- Upright rib that holds up the deck of a low equipment bay on a forklift.
- Datum: truck centreline x = 0, ground z = 0, in mm.
- It stands on a deck plate at z = 342. The lid or fixed deck above has its underside at z = 541.
- At two of the six places on each side of the truck, the deck plate has an opening under the rib: x = 1,170 to 1,340 at one, 1,190 to 1,340 at the other.
- A ledge, 4 thick, runs under the lid's hinge line from x = 889.5 to 914.5. The rib must bear it too.
- A cover ring is lowered round the finished ribs. Its inner faces are at x = 852 and x = 1,446.
- Supply cables up to 20 in diameter, motor cables up to 16 and signal leads cross the rib's plane at many heights. On one side of the truck, hydraulic hoses up to 17 do so too.
- A fitter may kneel on the deck: 1,500 N at any point.
- Indoors, dry. 360 a year.

Most of a rib's area isn't needed for strength, and the cables want it. So the rib is a 6 mm S355 frame with two large windows, 289 and 221 wide and 141 high, split by a 30 mm post.

The top bar is 38 mm deep. With 1,500 N in the middle of the longer window, taken as simply supported, the moment is 108 N m and the stress 75 MPa. Over the wider opening in the deck plate, the post's middle stands 10 mm past the edge, and the 20 mm bottom bar carries it: 1,500 N on the post gives 14 N m and 35 MPa.

At the hinge end the top steps down by 4 mm, so that ledge and lid are both borne. The step runs 2 mm past the ledge. The ends stop 4 and 6 mm short of the cover ring, which can then be lowered without catching.

The windows have R12 corners. At 360 a year a single laser-cut profile without bends is the cheapest form. It is welded to the deck plate and painted with it.

CAD program (FreeCAD, mm):

```python
"""Lid rib. Carries the lid, and on its step the ledge under the hinge line.

Drawn lying flat: X is the truck's x, Y is the height above the ground, and the thickness runs along Z.
"""

import FreeCAD as App
import Part
from FreeCAD import Vector

HALF = 1450
LEDGE_Z = 342
DECK_Z = 545
BAND_T = 6
SIDE_X = HALF - BAND_T
LID_RIB_T = 6
COVER_X = 848
COVER_T = 4
UNDER_DECK = DECK_Z - COVER_T
HINGE_X = 902
LID_LEDGE_W = 25


def panel(x0, x1, y0, y1, radius):
    box = Part.makeBox(x1 - x0, y1 - y0, LID_RIB_T, Vector(x0, y0, 0))
    upright = [e for e in box.Edges if e.BoundBox.ZLength > LID_RIB_T / 2]
    return box.makeFillet(radius, upright)


x, step = COVER_X + 2 * COVER_T, HINGE_X + LID_LEDGE_W / 2 + 2
corners = [(x, LEDGE_Z), (SIDE_X - 4, LEDGE_Z), (SIDE_X - 4, UNDER_DECK), (step, UNDER_DECK), (step, UNDER_DECK - COVER_T), (x, UNDER_DECK - COVER_T)]
outline = Part.makePolygon([Vector(cx, cy, 0) for cx, cy in corners + corners[:1]])
rib = Part.Face(outline).extrude(Vector(0, 0, LID_RIB_T))
rib = rib.cut(panel(x + 20, 1165, LEDGE_Z + 20, UNDER_DECK - 38, 12))
rib = rib.cut(panel(1195, SIDE_X - 28, LEDGE_Z + 20, UNDER_DECK - 38, 12))

result = rib
Part.show(result)
```
